In a window stay, a rod slides in a tube and is clamped by a screw from one side. This piece guides the rod at the tube's mouth and backs it against the clamp. Distances are along the tube from the screw's axis, positive toward the mouth.

- Tube: 10.7 mm inside, 12.7 mm outside, its end at +6.
- A head pressed over the tube leaves a space 1 mm high above the tube's end, 12.65 mm across.
- Rod: 7.94 mm, aluminium, sliding 98 mm.
- A pressure pad, 6.5 mm round with two flats 5.5 mm apart, passes through to the rod. It must not turn. The flats run along the tube.
- The pad presses with up to 1,000 N.
- At full stroke a slider on the rod's end stops against this piece, at -11.
- No grease, -30 to 60 °C.
- 20,000 a year.

The rod should slide smoothly without grease, so this is acetal, injection moulded.

The body is 10.35 mm across, an easy fit in raw tube, and the bore is 8.24 mm, 0.3 mm larger than the rod. That leaves a wall of about 1 mm, which is enough because the tube supports it all round. It is 18 mm long, from +7 to -11, which guides the rod and spreads the clamp's force: 1,000 N over 8.24 x 18 mm is about 7 MPa on average.

At the mouth a flange, 1 mm thick and 12.35 mm across, fills the space under the head and is trapped there, so the slider can't push the bush out. A window on one side only lets the pad in. Its two flats, 5.7 mm apart, keep the pad from turning, and the wall opposite stays whole to back the rod.

The flange has a flat 0.6 mm deep for the gate, so that its mark does not foul the head.

CAD program (OpenSCAD, mm):

```openscad
// Guide bush. Lines the tube's mouth and backs the rod opposite the pad; the origin is on the clamping screw's axis.

$fn = 96;

RUN = 0.3;
SLIP = 0.35;
GATE_FLAT = 0.6;  // sinks a gate's vestige below a round face that fits or slides
TUBE_D = 12.7;
ROD_D = 7.938;
TUBE_FROM = 12;
TUBE_L = 176;
TUBE_WALL = 1;
FLANGE_T = 1;
BUSH_L = 18;
PAD_HOLE = 6.8;
CLAMP_AT = 182;
PAD_FLATS = 5.5;
BORE = TUBE_D - 2 * TUBE_WALL;
TUBE_END = TUBE_FROM + TUBE_L;
SOCKET_TOP = TUBE_END + FLANGE_T - CLAMP_AT;
eps = 0.01;

// Cuts the flat for the gate along a round piece, on the side at that angle from +x.
module gate_flat(radius, angle = 0) {
    difference() {
        children();
        rotate([0, 0, angle])
            translate([radius - GATE_FLAT, -radius, -BUSH_L])
                cube([radius, 2 * radius, 2 * BUSH_L]);
    }
}

module bush() {
    difference() {
        union() {
            translate([0, 0, SOCKET_TOP - BUSH_L])
                cylinder(d = BORE - SLIP, h = BUSH_L);
            translate([0, 0, SOCKET_TOP - FLANGE_T])
                cylinder(d = TUBE_D - SLIP, h = FLANGE_T);
        }
        translate([0, 0, SOCKET_TOP - BUSH_L - eps])
            cylinder(d = ROD_D + RUN, h = BUSH_L + 2 * eps);
    }
}

// A window with two flats keys the pad
module window() {
    rotate([90, 0, 90])
        linear_extrude(TUBE_D)
            intersection() {
                circle(d = PAD_HOLE);
                square([PAD_FLATS + 0.2, PAD_HOLE + 1], center = true);
            }
}

difference() {
    gate_flat((TUBE_D - SLIP) / 2, 90) bush();
    window();
}
```
